- Cable support for a gantry robot, used in two places. On the side frame it holds the fixed end of a small drag chain and its cables. On the carriage it only holds the cables that leave a second chain.
- Datum: the wall is the plane x = 0; y runs along it; the chain's underside lies at z = 0.
- Wall, the same in both places: M4 threads at y = ±22, z = -15.
- Drag chain: 24 mm wide, runs along y, centred at x = 13. Its end bracket has 3.5 mm holes at x = 9 and 17, y = 0, for M3 screws put in from above.
- Cables: a bundle up to 10 mm across. It must be tied beyond the chain's end bracket, which reaches 10 mm from its holes, and may leave toward either +y or -y.
- Load: one end of a 68 g chain, reversing with every move.
- 300 a year.

The chain's end lies square to the wall that carries it, and the load is a few newtons at most. One bend in 2 mm 5052 sheet is enough. The part is laser cut, bent, tumbled and anodised.

The shelf reaches 24 mm from the wall and so carries nearly the whole width of the chain. The flange hangs 23 mm down. Its two 4.5 mm holes lie 13 mm below the shelf's underside, where a driver can pass.

The chain's screws come from above. An M3 thread cut in 2 mm sheet would have only four turns, so the shelf has 4.2 mm holes for self-clinching nuts.

At 70 mm the part is longer than the chain's bracket needs. The extra length holds a pair of tie slots at each end, 28 mm from the middle and clear of the bracket. With slots at both ends the cables can leave either way, so one part serves both places.

CAD program (CadQuery, mm):

```python
"""Chain anchor."""

import cadquery as cq

SIDES = (-1, 1)
CLEAR = {2.5: 2.9, 3: 3.4, 4: 4.5, 5: 5.5, 8: 9}  # clearance holes
CLINCH = {3: 4.2, 4: 5.4, 5: 6.4}  # holes for self-clinching nuts
T, BEND = 2, 4  # sheet thickness and outside bend radius
INNER = 434
Y_LINK = dict(inside=(10, 15), outside=(15, 24), pitch=20, hole=3.5, holes=8)
Y_CHAIN_X = -421


x = INNER + Y_CHAIN_X

# the bent sheet, drawn from the side
p = (
    cq.Workplane("XZ")
    .moveTo(24, 0)
    .lineTo(24, -T)
    .lineTo(BEND, -T)
    .tangentArcPoint((T, -BEND), relative=False)
    .lineTo(T, -23)
    .lineTo(0, -23)
    .lineTo(0, -BEND)
    .tangentArcPoint((BEND, 0), relative=False)
    .close()
    .extrude(35, both=True)
)

flange_holes = (
    cq.Workplane("YZ")
    .pushPoints([(s * 22, -15) for s in SIDES])
    .circle(CLEAR[4] / 2)
    .extrude(T)
)
nut_holes = (
    cq.Workplane("XY")
    .pushPoints([(x + s * Y_LINK["holes"] / 2, 0) for s in SIDES])
    .circle(CLINCH[3] / 2)
    .extrude(-T)
)
# for a cable tie
tie_slots = (
    cq.Workplane("XY", origin=(x + 0.5, 0, 0))
    .rarray(8, 56, 2, 2)
    .slot2D(5, 2.5, 90)
    .extrude(-T)
)

result = p.cut(flange_holes).cut(nut_holes).cut(tie_slots)
```
